Design the outer half of a toy robot's left leg shell, with x out from the robot's middle, y back from the hip centre and z up from the floor. The inner half meets it on x = 17.5 with 0.7 mm tongues and brings the roof for both; a 2 mm screw, whose point reaches x 27.3, comes from that side at y -19.6, z 23.1, through a gear case ear that ends at x 23, and the case itself reaches x 31. Below, a shoe's edge stands at z 13.4 at toe and heel and at 6.6 along the side, its two screws pass at y -27.3 and 27, z 7.5, and its screw bosses start at x 18.8; round notches in its side, 7.5, 8.7 and 7.5 mm across at y -14, 0 and 14, z 8.3, 7.5 and 8.3, leave room for studs on the leg; the torso above slants up at 26 degrees from x 5, z 23, the 240 g robot falls from 850 mm, and 100,000 legs are made a year.

The screw arrives from the inner side, so the outside can stay free of holes. I mould the piece in ABS with a 1.4 mm wall and draw it along x. The roof comes with the other half, so this one is open at the top, and its edge follows the torso's slant with a gap.

A 4.4 mm boss, joined to the shin, starts at x 23 and clamps the gear case's ear. Its pilot hole is 4.9 mm deep.

The shoe could twist off in a fall if only its edge held it. Two lugs therefore hang down into it, 1.3 mm thick to fill the room before its bosses, with 2.3 mm eyes on the shoe's own screws. A rib 7 mm deep backs each lug. Rebates in the shin and the calf take the other half's tongues, so the edges can't step. Three round studs, 7.4 and 8.6 mm across, stand on the outer face, and reach below its edge into the shoe's notches.

The model, in CadQuery:

```python
"""Leg outer left."""

import math
import cadquery as cq

DRAFT, BORE_DRAFT = 0.75, 0.55
SKIN_DRAFT = math.tan(math.radians(0.9))
LEG_WALL = 1.4
FIT = 0.1  # the rebates are so much deeper than the tongues
PILOT_D = 1.6
CLEAR_D = 2.3
BOSS_D = 4.4
LAP_H, LAP_LIP = 0.7, 0.8  # at a seam, the inner part of one wall laps behind the lip of the other
FAR = 90  # beyond every shell

FOOT_X = 17.5  # where the two halves of the leg meet, and those of the shoe
LEG = (
    (1.3, 14.5, 20.5, -6, 6, 3, 3), (1.3, 8, 27, -24, 24, 4, 4), (1.3, 4, 31.5, -32.5, 30, 4, 4), (4, 2.5, 33.2, -33.8, 32, 4, 4), (10, 2.7, 33.2, -33.3, 32, 4, 4),
    (13, 3, 33.2, -31, 30.5, 4, 4), (13.3, 3.3, 33, -25.5, 27.5, 4, 4), (17, 3.5, 33, -28.6, 27, 4, 4), (22, 4, 32.3, -25.5, 26, 4, 3.6),
    (28, 4.5, 31, -22.5, 23, 4, 3.2), (33, 5, 29.8, -19.5, 20, 4, 3), (38, 5, 28.5, -16, 16, 4, 3))
CROTCH_Z, CROTCH_HALF = 23, 5
HIP_GAP, LEG_SLANT = 0.7, 24.8  # the gap opens to 1.3 at the outside, where the leg's play at the hip lifts it by 0.9 at most
SHOE_TOP, SHOE_SIDE, SHOE_DIP, SHOE_RISE = 13.4, 6.6, 17, 23.5
SHOE_SCREWS, LEG_SCREW = [(-27.3, 7.5), (27, 7.5)], (-19.6, 23.1)
LUG_T, LUG_DEPTH, LUG_NEAR, LUG_FAR = 1.3, 7, 22.7, 24.5
STUDS = [(-14, 8.3, 7.4, 33.9), (0, 7.5, 8.6, 34.6), (14, 8.3, 7.4, 33.9)]  # y, z, diameter, tip
STUD_BACK = 31
CASE_X = 21.8
CASE_EAR = 1.2


def span(u0, u1, v0, v1, r=0):
    (u0, u1), (v0, v1) = sorted((u0, u1)), sorted((v0, v1))
    return [(u0, v0, r), (u1, v0, r), (u1, v1, r), (u0, v1, r)]


def flipped(corners, s=-1):
    return [(s * u, v, r) for u, v, r in corners][::s]


def outline(x, corners, grow=0):
    """A closed sketch through corners (y, z, radius), which run anticlockwise, grown all round."""
    sketch = cq.Workplane("YZ", origin=(x, 0, 0))
    for k, (u, v, r) in enumerate(corners):
        p = cq.Vector(u, v)
        a = (p - cq.Vector(*corners[k - 1][:2])).normalized()
        b = (cq.Vector(*corners[(k + 1) % len(corners)][:2]) - p).normalized()
        turn = math.atan2(a.cross(b).z, a.dot(b))
        out = cq.Vector(a.y + b.y, -a.x - b.x).normalized()
        p = p + out * (grow / math.cos(turn / 2))
        r = max(r + math.copysign(1, turn) * grow, 0.2) if r else 0
        leg, bulge = r * abs(math.tan(turn / 2)), math.copysign(r / math.cos(turn / 2) - r, turn)
        start, middle, end = p - a * leg, p - out * bulge, p + b * leg
        sketch = sketch.lineTo(start.x, start.y) if k else sketch.moveTo(start.x, start.y)
        if r:
            sketch = sketch.threePointArc((middle.x, middle.y), (end.x, end.y))
    return sketch.close()


def pad(corners, root, tip, grow=0):
    """A drafted extrusion that has the sketch's size at its tip, and widens toward its root."""
    wider = abs(root - tip) * math.tan(math.radians(DRAFT))
    sections = [outline(root, corners, grow + wider).val(), outline(tip, corners, grow).val()]
    return cq.Workplane(obj=cq.Solid.makeLoft(sections, True))


def narrowing(corners, root, tip):
    """A drafted extrusion that has the sketch's size at its root."""
    return pad(corners, root, tip, -abs(root - tip) * math.tan(math.radians(DRAFT)))


def pilot(at, mouth, end):
    """A deep hole for a tapping screw: it cores the boss out, and has its size where the thread grips."""
    depth, slope = end - mouth, math.tan(math.radians(BORE_DRAFT))
    return cq.Solid.makeCone(
        PILOT_D / 2 + 3 * slope, PILOT_D / 2 - (depth - 3) * slope, depth,
        cq.Vector(mouth, *at), cq.Vector(1, 0, 0))


def blend(rows, t):
    """The row at t, 0 to 1, on the cubic B-spline that the rows steer."""
    spans = len(rows) - 3
    knots, k = [0] * 3 + list(range(spans + 1)) + [spans] * 3, min(int(t * spans), spans - 1)
    row = list(rows[k:k + 4])
    for level in (1, 2, 3):
        for j in range(3, level - 1, -1):
            f = (t * spans - knots[j + k]) / (knots[j + k + 4 - level] - knots[j + k])
            row[j] = [(1 - f) * p + f * q for p, q in zip(row[j - 1], row[j])]
    return row[3]


def on_skin(side, t, angle):
    """A point of the half on that side of the seam; the skin leans in from the seam all round, for draft."""
    z, x0, x1, y0, y1, low, high = blend(LEG, t)
    n, c, s = (low, high)[side > 0], math.cos(angle), math.sin(angle)
    reach = (abs(c) ** n + max(s, 0) ** n) ** (-1 / n)
    depth = abs((x0, x1)[side > 0] - FOOT_X) * reach * s
    widest, middle = max(r[4] - r[3] for r in LEG) / 2, (LEG[0][0] + LEG[-1][0]) / 2
    across = (y0 + y1) / 2 + (y1 - y0) / 2 * reach * c * (1 - SKIN_DRAFT * depth / widest)
    return cq.Vector(FOOT_X + side * depth, across, z - SKIN_DRAFT * depth * (z - middle) / (LEG[-1][0] - middle))


def stations(side, fine=300):
    """Where the sections lie: at even steps along the skin, since a loft through uneven ones bulges."""
    rings = [[on_skin(side, i / fine, math.pi * k / 4) for k in range(5)] for i in range(fine + 1)]
    run = [0]
    for a, b in zip(rings, rings[1:]):
        run.append(run[-1] + sum((q - p).Length for p, q in zip(a, b)))
    steps = 4 * (len(LEG) - 2)
    marks = [0]
    for k in range(1, steps):
        s = run[-1] * k / steps
        i = sum(r <= s for r in run) - 1
        marks.append((i + (s - run[i]) / (run[i + 1] - run[i])) / fine)
    return [*marks, 1]


def skin(side, inset=0):
    """One half of the leg's outer body, or of the body that lies inset under it, lofted up z. It runs a little past the seam."""
    past, small, sections = 0.18, 1e-4, []
    angles = [-past, *(math.pi * k / 20 for k in range(21)), math.pi + past]
    for t in stations(side):
        points = []
        for a in angles:
            up = on_skin(side, min(t + small, 1), a) - on_skin(side, max(t - small, 0), a)
            along = on_skin(side, t, a + small) - on_skin(side, t, a - small)
            points.append(on_skin(side, t, a) + along.cross(up).normalized() * (inset * side))
        if t in (0, 1):
            points = [cq.Vector(p.x, p.y, points[1].z) for p in points]
        sections.append(cq.Wire.assembleEdges([
            cq.Edge.makeSpline(points, parameters=angles),
            cq.Edge.makeLine(points[-1], points[0])]))
    return cq.Solid.makeLoft(sections)


def seam_face(inset):
    """The section at the seam of the body that lies inset under the skin."""
    plane = cq.Face.makePlane(4 * FAR, 4 * FAR, cq.Vector(FOOT_X, 0, 0), cq.Vector(1, 0, 0))
    return skin(-1, inset).intersect(plane).Faces()[0]


def under_hip():
    """All that lies under the slanting top of the left leg."""
    slant = math.radians(LEG_SLANT)
    top = lambda x: (x, CROTCH_Z - HIP_GAP + (x - CROTCH_HALF) * math.tan(slant))
    return cq.Workplane("XZ").polyline([(-10, -FAR), (FAR, -FAR), top(FAR), top(-10)]).close().extrude(FAR, both=True)


def above_shoe():
    """The leg's share of the skin: it dips into the shoe at the sides."""
    edge = [(SHOE_DIP, SHOE_SIDE, 3), (SHOE_RISE, SHOE_TOP, 2), (45, SHOE_TOP, 0), (45, 50, 0)]
    return narrowing(edge + flipped(edge), FOOT_X - 1, FOOT_X + 22)


def shoe_lugs():
    """Two deep ribs hang from the leg into the shoe, each with an eye on one of the shoe's screws."""
    lugs, near, r = [], LUG_NEAR, BOSS_D / 2
    for y, z in SHOE_SCREWS:
        s, y, boss = (1 if y > 0 else -1), abs(y), r + 0.25
        eye = [(y - r - 0.7, z - r, r), (y + r, z - r, r), (y + r, z + r + 0.6, 1.6), (LUG_FAR - 0.3, SHOE_TOP - 1.5, 0), (near + 0.3, SHOE_TOP - 1.5, 0), (near + 0.3, z + 0.6, 0)]
        rib = [(near, z, 0), (y - boss, z, 0), (y - boss, z + boss - 0.6, 0), (LUG_FAR, SHOE_TOP - 1.7, 0), (LUG_FAR, SHOE_TOP + 0.6, 0), (near, SHOE_TOP + 0.6, 0)]
        lugs += [outline(FOOT_X, flipped(eye, s)).extrude(LUG_T), narrowing(flipped(rib, s), FOOT_X, FOOT_X + LUG_DEPTH)]
    return lugs


def lug_shelves():
    return [pad(span(s * (LUG_NEAR - 0.1), s * 35, SHOE_TOP - 4, SHOE_TOP + 1.3), FOOT_X + 20, FOOT_X) for s in (1, -1)]


def leg_boss(d, root, tip):
    """It is joined to the shin."""
    (y, z), r = LEG_SCREW, d / 2
    return pad(span(-30, y + r, z - r, z + r, r - 0.1), root, tip)


def leg_lap():
    """The rebates that the tongues of the leg's other half enter."""
    ring = cq.Face.makeFromWires(seam_face(LAP_LIP).outerWire(), [seam_face(LEG_WALL + 0.2).outerWire()])
    strip = cq.Solid.extrudeLinear(ring.translate(cq.Vector(-0.2, 0, 0)), cq.Vector(LAP_H + FIT + 0.2, 0, 0))
    zones = [span(s * 20, s * 30, SHOE_TOP + 2, top) for s, top in ((1, 26), (-1, 19.5))]
    return [outline(FOOT_X - 1, zone, 0.3).extrude(3).intersect(strip) for zone in zones]


def stud(y, z, d, tip):
    """A round stud with a bevelled rim and a shallow dish in its end."""
    r = d / 2
    return (
        cq.Workplane("XY", origin=(0, y, z))
        .polyline([
            (STUD_BACK, 0), (STUD_BACK, r), (tip - 1.4, r), (tip, r - 1.1),
            (tip, r - 1.9), (tip - 0.3, r - 1.9), (tip - 0.3, 0)])
        .close()
        .revolve(360, (0, 0), (1, 0))
    )


def make_leg_outer_left():
    boss = CASE_X + CASE_EAR
    room = cq.Workplane(obj=skin(1, LEG_WALL))
    for shelf in lug_shelves():
        room = room.cut(shelf)
    room = room.cut(leg_boss(BOSS_D, 40, boss))

    beyond_seam = cq.Workplane("YZ", origin=(FOOT_X, 0, 0)).rect(4 * FAR, 4 * FAR).extrude(-FAR)
    leg = (
        cq.Workplane(obj=skin(1))
        .intersect(above_shoe())
        .intersect(under_hip())
        .cut(beyond_seam)
        .cut(room)
    )
    for rebate in leg_lap():
        leg = leg.cut(rebate)
    for lug in shoe_lugs():
        leg = leg.union(lug)
    for y, z, d, tip in STUDS:
        leg = leg.union(stud(y, z, d, tip))

    screw_holes = cq.Workplane("YZ", origin=(FOOT_X - 1, 0, 0)).pushPoints(SHOE_SCREWS).circle(CLEAR_D / 2).extrude(3)
    return leg.cut(screw_holes).cut(cq.Workplane(obj=pilot(LEG_SCREW, boss, boss + 4.9)))


result = make_leg_outer_left()
```
